- Holds a covered wire spool out to the side of a robot's turret. Datum: the middle of three M8 threads, 26 mm apart in a level row on the turret's upright face.
- The spool's hub is fixed by one M12 screw. Its axis is level and square to that face, 101 mm above the datum, and its mounting plane stands 312 mm out from the face.
- Spool, hub and cover weigh 8.5 kg, with their centre 70 mm beyond the mounting plane. The cover is 334 mm across.
- A motor hood below reaches 254 mm out from the face, with its top 29 mm under the datum.
- The turret turns at 175°/s. Allow 3 g for hard stops.
- One per robot, 1,000 robots a year.

The spool has to clear the hood, so the bracket goes over it and then rises. One strip of 12 mm S355, cut by laser and folded twice into a U, does this without a weld. A foot lies on the turret, a web runs outward in front, and a head comes back behind the spool. The lower edge passes 5 mm above the hood.

The spool's weight acts 382 mm from the turret's face, and the bracket's own 4.8 kg at 211 mm: (8.5 × 0.382 + 4.8 × 0.211) × 9.81 = 42 N m. The foot is 44 mm high and carries this as twist where it meets the web, at about 24 MPa. A hard stop of the turret pushes level, along the face. Its 3 g make 126 N m and bend the foot flatwise: 126,000 / (44 × 12² / 6) = 119 MPa, a third of the yield of S355. The three screws sit 24 mm above the foot's lower edge, and the middle one 36 mm from the start of the bend. They share 1.75 kN of pull from the weight and 3.5 kN from the stop.

Along the web the height grows from 44 to 163 mm, so that the head reaches the hub's 13.5 mm hole and 38 mm beyond it. The bends have a 26 mm inside radius. The front screw's hole ends 5.5 mm from one of them and would be pulled oval, so it is drilled after folding.

CAD program (FreeCAD, mm):

```python
"""Spool bracket.

x runs forward, y to the robot's left and z up. The datum, the middle thread on the turret's face, lies at (150, 12, 696).
"""

import math
import FreeCAD as App
import Part
from FreeCAD import Vector

CLEARANCE = {4: 4.5, 5: 5.5, 6: 6.6, 8: 9, 10: 11, 12: 13.5, 16: 17.5, 20: 22}  # ISO 273

SHOULDER_OUT, SHOULDER_UP = 150, 565
WALL_RIGHT = 12
SPOOL_BRACKET_THICK, SPOOL_BRACKET_BEND = 12, 26
SPOOL = Vector(SHOULDER_OUT, -300, 797)
BRACKET_FOOT, BRACKET_HEAD = WALL_RIGHT - SPOOL_BRACKET_THICK / 2, SPOOL.y + SPOOL_BRACKET_THICK / 2
SPOOL_BRACKET_LINE = ((108, BRACKET_FOOT), (218, BRACKET_FOOT), (218, BRACKET_HEAD), (108, BRACKET_HEAD))
SPOOL_BRACKET_SIDE = ((WALL_RIGHT, 672), (WALL_RIGHT, 716), (-30, 716), (-258, 835), (-300, 835), (-300, 672))  # y, z
SPOOL_BRACKET_BOLTS = [Vector(SHOULDER_OUT + x, WALL_RIGHT, 696) for x in (-26, 0, 26)]
SPOOL_D = 300


def bent_side(line, out, radius, z):
    """One side of the bent sheet, at a distance out from its middle line."""
    end, foot = line[0]
    front, head = line[2]
    foot, front, head = foot + out, front + out, head - out
    mid = radius * (1 - math.sqrt(0.5))
    p = [Vector(x, y, z) for x, y in (
        (end, foot), (front - radius, foot), (front - mid, foot - mid), (front, foot - radius),
        (front, head + radius), (front - mid, head + mid), (front - radius, head), (end, head))]
    return [
        Part.LineSegment(p[0], p[1]).toShape(),
        Part.Arc(p[1], p[2], p[3]).toShape(),
        Part.LineSegment(p[3], p[4]).toShape(),
        Part.Arc(p[4], p[5], p[6]).toShape(),
        Part.LineSegment(p[6], p[7]).toShape(),
    ]


def bent(line, thick, radius, z):
    """The section of a bent sheet about its middle line."""
    edges = bent_side(line, thick / 2, radius + thick, z) + bent_side(line, -thick / 2, radius, z)
    for x, y in (line[0], line[-1]):
        edges.append(Part.LineSegment(Vector(x, y - thick / 2, z), Vector(x, y + thick / 2, z)).toShape())
    return Part.Face(Part.Wire(Part.sortEdges(edges)[0]))


def clearance_hole(d, x, low, high, z):
    """A hole along y for a screw of size d, run out 1 mm past both faces."""
    return Part.makeCylinder(CLEARANCE[d] / 2, high - low + 2, Vector(x, low - 1, z), Vector(0, 1, 0))


section = bent(SPOOL_BRACKET_LINE, SPOOL_BRACKET_THICK, SPOOL_BRACKET_BEND, SHOULDER_UP)
sheet = section.extrude(Vector(0, 0, SPOOL.z + SPOOL_D / 2 - SHOULDER_UP))

side_points = [Vector(0, y, z) for y, z in SPOOL_BRACKET_SIDE]
side = Part.Face(Part.makePolygon(side_points + side_points[:1])).extrude(Vector(2 * SHOULDER_OUT, 0, 0))
bracket = sheet.common(side)

holes = [clearance_hole(8, p.x, p.y - SPOOL_BRACKET_THICK, p.y, p.z) for p in SPOOL_BRACKET_BOLTS]
holes.append(clearance_hole(12, SPOOL.x, SPOOL.y, SPOOL.y + SPOOL_BRACKET_THICK, SPOOL.z))

result = bracket.cut(holes).removeSplitter()
Part.show(result)
```
